One side of a robot's wrist joint is an open round recess, about 83 mm across, with cable connectors and moving leads inside. It needs a removable cover. The recess lies in a flat cheek face 94 mm across. A bearing carrier 16 mm below that face has two M3 threads, 5 mm deep and 31 mm either side of the joint's axis, that are free for the cover; the cheek itself has none. The carrier stands still relative to the cheek. Users will see the cover and bump it, and a fitter takes it off to unplug the wrist's motor. Indoor air, 50 a year.

The only threads lie 16 mm down inside the recess, so the cover needs legs. That makes it a dome with two posts in one piece, which I print in PA12 powder because 50 a year pays for no mould.

The dome is 89 mm across and 9 mm high, with a 7 mm rounded edge so that a bump glances off. Its 2.5 mm wall stands on the cheek between 84 and 89 mm, just outside the recess and 2.6 mm inside the cheek's edge.

The posts are 7 mm thick and reach down to the bearing carrier, so the screws press on solid nylon and don't pull the dome in. Near the top they widen to 10 mm round 6 mm counterbores. An M3x25 screw then sits 1 mm below the surface and has 4 mm of thread in the carrier.

The part in build123d (millimetres):

```python
"""Wrist cap. The joint's axis stands at x = 280, y = 0; the cheek's face lies at z = 51 and the bearing carrier's at z = 35."""

import math
from build123d import *

fore_len = 280
cover_wall = 2.5
fork_half = 51
j5_seat_z = 30
fork_cap_d, fork_cap_h, fork_cap_r, fork_cap_pcd, fork_screw_z = 89, 9, 7, 62, 56
CLEAR = {3: 3.4, 4: 4.5, 5: 5.5, 6: 6.6, 8: 9}
BASE = (Align.CENTER, Align.CENTER, Align.MIN)
CUT = Mode.SUBTRACT
CENTRE = [(0, 0)]


def polar(r, angle, at=(0, 0)):
    return (at[0] + r * math.cos(math.radians(angle)), at[1] + r * math.sin(math.radians(angle)))


def bolt_circle(d, count, start=0.0, at=(0, 0)):
    return [polar(d / 2, start + 360 * k / count, at) for k in range(count)]


def places(at, z, on=Plane.XY):
    return Locations(*[on.location * Pos(x, y, z) for x, y in at])


def boss(d, z0, z1, at=CENTRE, on=Plane.XY, mode=Mode.ADD):
    with places(at, min(z0, z1), on):
        Cylinder(d / 2, abs(z1 - z0), align=BASE, mode=mode)


def bore(d, z0, z1, at=CENTRE, on=Plane.XY):
    boss(d, z0, z1, at, on, CUT)


def prism(sketch, z0, z1, on=Plane.XY, mode=Mode.ADD):
    extrude(on.offset(z0) * sketch, z1 - z0, dir=on.z_dir, mode=mode)


def shifted(points, by):
    return [(x + by[0], y + by[1]) for x, y in points]


trunnion_t = 5
fork_cap_points = bolt_circle(fork_cap_pcd, 2, 90)
J5_AT = [(fore_len, 0)]


def fork_cap(plan, inner, side, posts, foot):
    """A shallow dome on a cheek of the fork, drawn down by two screws through posts."""
    top = fork_half + fork_cap_h
    with BuildPart() as part:
        prism(plan, side * fork_half, side * top)
        fillet(part.edges().group_by(Axis.Z)[-1 if side > 0 else 0], fork_cap_r)
        with BuildPart(mode=Mode.PRIVATE) as room:
            prism(inner, side * fork_half, side * (top - cover_wall))
            fillet(room.edges().group_by(Axis.Z)[-1 if side > 0 else 0], fork_cap_r - cover_wall)
        add(room.part, mode=CUT)
        boss(7, side * foot, side * (top - 1), posts)
        boss(10, side * (fork_screw_z - 2), side * (top - 1), posts)
        bore(CLEAR[3], side * foot, side * top, posts)
        bore(6, side * fork_screw_z, side * top, posts)
    return part.part


disc = lambda d: Pos(*J5_AT[0]) * Sketch([Face(Wire.make_circle(d / 2))])

result = fork_cap(disc(fork_cap_d), disc(fork_cap_d - 2 * cover_wall), 1, shifted(fork_cap_points, J5_AT[0]), j5_seat_z + trunnion_t)
```
